Under the cylinder bay of a welding cart, one piece is to carry the fixed 12 mm axle of the two rear wheels and also back the thin steel floor above it. From the axle's centre line, the floor's underside is 14 mm up, the floor runs from a panel 170 mm ahead to its edge 103 mm behind, and its side lips stand 145 mm out from the middle, where the wheels' inner washers must also find a face to bear on. A 345 N cylinder, 178 mm across, may stand with its centre anywhere from 81 mm ahead of the axle to 12 mm behind, each wheel pushes up with as much as 500 N, all at 1.5 times without a lasting set; 20,000 a year.

Both jobs fit one shallow pan, turned downward, from 2 mm S235. It is pierced, blanked and folded, then spot welded to the floor through its flat top and coated with it.

The pan is 290 mm wide, so its two ears stand right under the floor's side lips and the wheel load goes straight up into them. Their outer faces take the washers. The ears are 28 mm deep, which leaves 7.7 mm of metal below the axle's hole. Both 12.5 mm holes are pierced in one blank, so they line up after folding.

The pan reaches from 87 mm ahead of the axle to 33 mm behind it, under the cylinder's range of centres. Lips 12 mm deep along front and rear make it a beam. If it carried the cylinder alone, with all the weight at its middle, the moment would be 345 x 288 / 4 = 24.8 Nm. Over 162 mm3 that is 153 MPa, or 230 at 1.5 times, against 235.

CAD program (CadQuery, mm):

```python
"""Axle hanger. Backs the bay's floor from side to side; its ears stand right under the floor's side lips.

The origin is in the middle of the pan's front edge, at the underside of its flat top: 87 mm ahead of the axle's
centre line and 12 mm above it. x runs to the rear, z up. AXLE_X and HANGER_X are taken from the cart's front,
BASE_Z and AXLE_Z from the ground.
"""

import math

import cadquery as cq

CORNER_R = 2  # at the free corners of lips and ears; every inside bend radius is one thickness
TRAY_W = 290  # across the floor's side lips, and so across the ears
BASE_Z = 108
AXLE_X = 597
HANGER_T, HANGER_X, HANGER_L, HANGER_LIP = 2, 510, 120, 12  # a pan under the cylinder's place
EAR_H, EAR_BEVEL, EAR_HOLE = 28, 10, 12.5  # its two ends, which take the axle
WHEEL_D = 188
AXLE_Z = WHEEL_D / 2


def lip(start, end, height, bevel=0, t=HANGER_T):
    """A lip folded down on the edge from start to end of a sheet that lies to its left; height is taken over the sheet."""
    edge = cq.Vector(*end) - cq.Vector(*start)
    length, c = edge.Length, math.sqrt(0.5)
    bend = (
        cq.Workplane("YZ")
        .moveTo(0, t)
        .threePointArc((-2 * t * c, 2 * t * c - t), (-2 * t, -t))
        .lineTo(-t, -t)
        .threePointArc((-t * c, t * c - t), (0, 0))
        .close()
        .extrude(length)
    )
    leg = (
        cq.Workplane("XZ", origin=(0, -t, 0))
        .polyline([(0, -t), (length, -t), (length, -2 * t), (length - bevel, t - height), (bevel, t - height), (0, -2 * t)])
        .close()
        .extrude(t)
        .edges("|Y")
        .edges("<Z")
        .fillet(CORNER_R)
    )
    place = cq.Plane(origin=start, xDir=edge, normal=(0, 0, 1)).location
    return cq.Workplane(obj=bend.union(leg).val().moved(place))


def floor(length, width, t=HANGER_T, relief=HANGER_T):
    """The pan's flat top with relieved corners, and its left, rear, right and front edge."""
    front, rear, half = 2 * t, length - 2 * t, width / 2 - 2 * t
    corners = [(front, -half), (rear, -half), (rear, half), (front, half)]
    reliefs = cq.Workplane().pushPoints(corners).circle(relief).extrude(t)
    sheet = cq.Workplane().polyline(corners).close().extrude(t).cut(reliefs)
    return sheet, [
        ((front + relief, -half, 0), (rear - relief, -half, 0)),
        ((rear, -half + relief, 0), (rear, half - relief, 0)),
        ((rear - relief, half, 0), (front + relief, half, 0)),
        ((front, half - relief, 0), (front, -half + relief, 0)),
    ]


hanger, (left, rear, right, front) = floor(HANGER_L, TRAY_W)
for edge in (front, rear):
    hanger = hanger.union(lip(*edge, HANGER_LIP))
for edge in (left, right):
    hanger = hanger.union(lip(*edge, EAR_H, EAR_BEVEL))

axle = (
    cq.Workplane("XZ", origin=(AXLE_X - HANGER_X, 0, AXLE_Z - (BASE_Z - HANGER_T)))
    .circle(EAR_HOLE / 2)
    .extrude(TRAY_W, both=True)
)

result = hanger.cut(axle)
```
